- Carries one of the three ball slides of a microwave drawer, on the outside of the oven's cavity.
- Datum: the cavity wall's inner face, with y measured back from the front of the oven.
- The wall is 0.8 mm steel. Its end flanges stand outwards at y = 1.8 and y = 420, and welding tools need about 18 mm beside them.
- The slide's back is 35 mm wide and must sit 32.8 mm from the datum. Its holes are on the centre line at y = 40, 210 and 380, for 3.5 mm tapping screws.
- No screw or hole may enter the cavity.
- The drawer weighs about 13 kg loaded and hangs out by up to 380 mm on the three slides together.
- Warm, dry air; hidden from view.
- 60,000 a year, for all three places.

The slide must stand 32 mm off a thin wall that may not be pierced, so the bracket is a hat section, spot welded through its two feet. Two webs, 38 mm apart over their outsides, hold the seat against tipping better than a single angle would.

It is 1 mm DC01 steel, stamped and folded, and painted with the cavity. The crown is 38 mm wide, 34 of them flat, and backs nearly the whole 35 mm slide. Each foot reaches 14 mm beyond its web, which leaves a flat for the electrodes.

The length runs from y = 20 to 400. That takes in all three screws and leaves 18 mm or more to the cavity's end flanges.

The three screw holes have collars drawn inwards, 0.9 mm long, to give the tapping screws more thread than 1 mm of sheet. The section is symmetrical, so one part serves left, right and bottom.

The part in FreeCAD (millimetres):

```python
"""Slide bracket."""

import FreeCAD as App
import Part
from FreeCAD import Vector

THIN = 0.8
SHEET = 1
BRACKET_H = 32
RAIL_SEAT = THIN + BRACKET_H
PILOT = 2.7
COLLAR = 0.9

RAIL_SCREWS = [(0, y) for y in (40, 210, 380)]

top = RAIL_SEAT - SHEET


def along_y(edge):
    return abs(edge.tangentAt(edge.FirstParameter).y) > 0.999


def inside_bend(edge):
    c = edge.CenterOfMass
    return abs(c.x) < 20 and THIN + SHEET / 2 < c.z < top + SHEET / 2


def outside_bend(edge):
    c = edge.CenterOfMass
    return abs(c.x) < 20 and not THIN + SHEET / 2 < c.z < top + SHEET / 2


# Folded sheet: the inside radius is SHEET
profile = [
    (-33, THIN), (-18, THIN), (-18, top), (18, top), (18, THIN), (33, THIN),
    (33, THIN + SHEET), (18 + SHEET, THIN + SHEET), (18 + SHEET, RAIL_SEAT),
    (-18 - SHEET, RAIL_SEAT), (-18 - SHEET, THIN + SHEET), (-33, THIN + SHEET),
]
outline = Part.makePolygon([Vector(x, 20, z) for x, z in profile + profile[:1]])
bracket = Part.Face(outline).extrude(Vector(0, 400 - 20, 0))
bracket = bracket.makeFillet(
    SHEET, [e for e in bracket.Edges if along_y(e) and inside_bend(e)])
bracket = bracket.makeFillet(
    2 * SHEET, [e for e in bracket.Edges if along_y(e) and outside_bend(e)])

# Holes for tapping screws, each with a collar drawn out behind the sheet
collars = [
    Part.makeCylinder((PILOT + SHEET) / 2, COLLAR, Vector(x, y, top - COLLAR))
    for x, y in RAIL_SCREWS
]
holes = [
    Part.makeCylinder(PILOT / 2, RAIL_SEAT + 1, Vector(x, y, 0))
    for x, y in RAIL_SCREWS
]
bracket = bracket.fuse(collars).cut(holes).removeSplitter()

result = bracket
Part.show(result)
```
